This upright shaft steers a boat by turning its whole underwater drive. Heights are from the underside of the 12 mm steel flange that is welded to its foot.

- Bushes at 20 to 60 and 272 to 312 mm, seals up to 327, a collar at 331 to 345 and an encoder ring at 392 to 410: all for a 40 mm shaft.
- A tiller at 345 to 390 mm, driven by a 12 x 8 x 40 key. The flange must be clocked to it.
- A 35 mm O-ring seals just under the flange.
- Two 11 mm cables and one of 4.5 mm pass up the middle, through an M32 x 1.5 gland at the top.

Steering torque is 150 N m, 250 at its peak. An actuator makes it by pulling sideways on the tiller, 110 mm from the shaft's axis and at half the tiller's height, with up to 2.3 kN. Propeller thrust, up to 730 N, acts 165 mm below the datum. Sea water surrounds the lower part. Two a year.

Cables through the middle and sea water outside call for a stainless tube. I turn it from 316 hollow bar, 40 mm outside with a 25 mm bore, which just takes the three cables. It is 422 mm long.

The foot is a 35 mm spigot. Its shoulder sits on the flange and squares it before welding. The end stands 3.5 mm out below and carries the O-ring. A flat, 1.5 mm deep, lies on the same side as the keyway and clocks the flange to the tiller. A small relief under the shoulder lets the flange seat fully.

The keyway is 5 mm deep, which leaves 2.5 mm of wall. At 250 N m that wall sees about 60 MPa in shear, and the actuator's side pull adds 17. That makes 77 MPa, where 316 yields in shear at about 118. The key presses on the keyway's side with 12.5 kN over 28 x 4.1 mm, or about 110 MPa, against a yield of about 205. The side pull also bends the full tube at the upper bush with about 170 N m, or 32 MPa. Thrust bends the full tube at the lower bush with about 150 N m, or 28 MPa.

At the top the bore opens for the M32 x 1.5 thread. This thins the wall only above the tiller, where no torque passes.

The part in CadQuery (millimetres):

```python
"""Stock. z = 0 is the spigot's lower end, 3.5 mm below the underside of the flange."""

import cadquery as cq

BOTTOM_Z = 500
STOCK_D = 40
STOCK_BORE = 25
STOCK_L = 422
STOCK_CHAMFER = 1.5
SPIGOT_D, SPIGOT_OUT, SPIGOT_FLAT, SPIGOT_RELIEF = 35, 3.5, 1.5, (3, 0.5)  # the shoulder squares the flange, and the flat clocks it to the key
STOCK_GLAND_M = 32
STOCK_TAP = (12, 30.5, 16)
FLANGE_T = 12
FLANGE_GAP = 8
TRUNK_L = 307
TRUNK_FLANGE = (110, 5)
TRUNK_BED = 2
WASHER_T = 4
COLLAR_T = 14
TILLER_H = 45
KEY_W = 12
KEY_H = 8
KEY_L = 40
KEY_SUNK = 5
TRUNK_Z = BOTTOM_Z - TRUNK_BED - TRUNK_FLANGE[1]
FLANGE_Z = TRUNK_Z - FLANGE_GAP - FLANGE_T
STOCK_Z = FLANGE_Z - SPIGOT_OUT
SPIGOT_L = FLANGE_T + SPIGOT_OUT
TRUNK_TOP = TRUNK_Z + TRUNK_L
TILLER_Z = TRUNK_TOP + WASHER_T + COLLAR_T
ACTUATOR_Z = TILLER_Z + TILLER_H / 2


def half(*points):
    """Half the section of a round piece, as (radius, height)."""
    return cq.Workplane("XZ").polyline(points).close()


r, spigot, (relief, under), (thread, core, cored) = STOCK_D / 2, SPIGOT_D / 2, SPIGOT_RELIEF, STOCK_TAP
stock = (
    half((0, 0), (spigot - 1, 0), (spigot, 1), (spigot, SPIGOT_L - relief), (spigot - under, SPIGOT_L - relief), (spigot - under, SPIGOT_L), (r, SPIGOT_L),
         (r, STOCK_L - STOCK_CHAMFER), (r - STOCK_CHAMFER, STOCK_L), (0, STOCK_L))
    .revolve(360, (0, 0, 0), (0, 1, 0))
    .faces(">Z").workplane(origin=(0, 0, STOCK_L)).hole(STOCK_BORE)
    .faces(">Z").workplane(origin=(0, 0, STOCK_L)).hole(core, cored)
    .faces(">Z").workplane(origin=(0, 0, STOCK_L)).hole(STOCK_GLAND_M, thread)
)
flat = (
    cq.Workplane("XY", origin=(SPIGOT_FLAT - spigot, 0, 0))
    .box(STOCK_D, STOCK_D, SPIGOT_L, centered=(False, True, False))
    .translate((-STOCK_D, 0, 0))
)
keyway = (
    cq.Workplane("YZ", origin=(KEY_SUNK - STOCK_D / 2, 0, ACTUATOR_Z - STOCK_Z))
    .slot2D(KEY_L, KEY_W, 90)
    .extrude(-KEY_H)
)

result = stock.cut(flat).cut(keyway)
```
